- Holds an upright whip antenna beside one arm of a spraying drone.
- Arm: anodised octagonal tube, 36 mm across flats, the four bevels cut 9 mm off each corner. About 90 mm of its length is free, and the holder goes on over its end.
- Datum: the arm's axis, level.
- Antenna: axis 70 mm to one side, shoulder 12 mm above the datum. Below the shoulder it has a 6.35 mm thread, 12 mm long, with a nut 2.5 mm thick, and its lead leaves downward.
- Antenna mass 12 g, height 88 mm.
- Must stand a 20 N push down at the antenna from careless hands.
- Outdoors, hosed daily, 45 °C.
- 2,000 a year.

An octagonal tube offers flats, so a collar of the same section can't turn and needs only light clamping. I mould collar and bracket in one piece of PA6-GF30, drafted both ways from its middle.

The collar is 16 mm wide with a 3.2 mm wall. It is slit by 2 mm underneath, between two lugs that one M4 screw draws together. Drilling the tube for a bracket would weaken an arm that carries thrust.

The bracket is a flat strip 5 mm thick whose top lies at the antenna's shoulder. Under 20 N it bends most where it leaves the collar: 20 x 49 mm over 66 mm³ is 15 MPa, low for this nylon even when moist. At 5 mm it also leaves 7 mm of the antenna's thread for the nut. The hole is 6.5 mm, drilled after moulding like the screw's. The strip runs on 24 mm past the antenna.

CAD program (build123d, mm):

```python
"""Whip holder. The origin lies on the arm's axis, midway along the collar; y points up and z runs along the arm."""

from functools import cache
from build123d import *

X = (1, 0, 0)
NY = (0, -1, 0)
CUT = Mode.SUBTRACT
DRAFT = 0.6
PITCH = {3: 0.5, 4: 0.7, 5: 0.8, 6: 1.0}  # ISO 261 coarse
CLEAR = {3: 3.4, 4: 4.5, 5: 5.5, 6: 6.6}  # ISO 273 medium
STUB_AF = 36
STUB_CHAMFER = 9
WHIP_Y = -70
WHIP_Z = 12
COLLAR_W = 16
COLLAR_WALL = 3.2
SLIT = 2
PINCH_T = 4
WHIP_ARM_T = 5


def outline(points, r=0.0):
    """A polygon, with corners of radius r."""
    if sum(a[0] * b[1] - a[1] * b[0] for a, b in zip(points, [*points[1:], points[0]])) < 0:
        points = points[::-1]
    with BuildSketch() as s:
        Polygon(*points, align=None)
        if r:
            fillet(s.vertices(), r)
    return s.sketch


def oblong(x0, x1, y0, y1, r=0.0):
    return outline([(x0, y0), (x1, y0), (x1, y1), (x0, y1)], r)


def mirrored(half):
    """A whole outline from its +x half."""
    return [*half, *((-x, y) for x, y in half[::-1])]


def octagon(across, corner):
    a = across / 2
    return mirrored([(a - corner, -a), (a, corner - a), (a, a - corner), (a - corner, a)])


def drafted(sketch, height, angle):
    """Extrudes a sketch both ways from the parting plane, with draft."""
    with BuildPart() as block:
        extrude(sketch, height / 2)
        draft(block.faces() - block.faces().filter_by(Axis.Z), Plane.XY, angle)
        mirror(about=Plane.XY)
    add(block.part)


def hole(at, along, d, depth, thread=0, ream=False):
    """A drilled hole; with thread, it is tapped M d so deep."""
    return dict(at=tuple(at), along=tuple(along), d=d, depth=depth, thread=thread, ream=ream)


def drilled(holes):
    bores = [(h, h["d"] - (PITCH[h["d"]] if h["thread"] else 0), h["depth"]) for h in holes]
    bores += [(h, h["d"], h["thread"]) for h in holes if h["thread"]]
    add([Solid.make_cylinder(d / 2, depth, Plane(h["at"], z_dir=h["along"])) for h, d, depth in bores], mode=CUT)


STUB_OUTSIDE = octagon(STUB_AF, STUB_CHAMFER)
PINCH_X = SLIT / 2 + PINCH_T


def slit_lugs(reach):
    """The two lugs of a slit collar, toward -y in its sketch."""
    return oblong(-PINCH_X, PINCH_X, -reach - 15, -reach + 2, 0.7)


def pinch_holes(reach):
    return [hole((-PINCH_X, -reach - 9.5, 0), X, CLEAR[4], 2 * PINCH_X + 1)]


def collar(bore, reach, extras=()):
    """A slit collar round the given section, drafted both ways from its middle."""
    with BuildSketch() as s:
        add(bore)
        offset(amount=COLLAR_WALL)
        for shape in (slit_lugs(reach), *extras):
            add(shape)
        add(bore, mode=CUT)
        add(oblong(-SLIT / 2, SLIT / 2, -reach - 20, 0), mode=CUT)
    drafted(s.sketch, COLLAR_W, DRAFT)


STUB_PINCH = pinch_holes(STUB_AF / 2)
WHIP_HOLES = [*STUB_PINCH, hole((WHIP_Y, WHIP_Z, 0), NY, 6.5, 7)]


@cache
def make_whip_holder(machined=True):
    with BuildPart() as p:
        collar(outline(STUB_OUTSIDE), STUB_AF / 2, [oblong(WHIP_Y - 24, -STUB_AF / 2 + 2, WHIP_Z - WHIP_ARM_T, WHIP_Z)])
        if machined:
            drilled(WHIP_HOLES)
    return p.part


result = make_whip_holder()
```
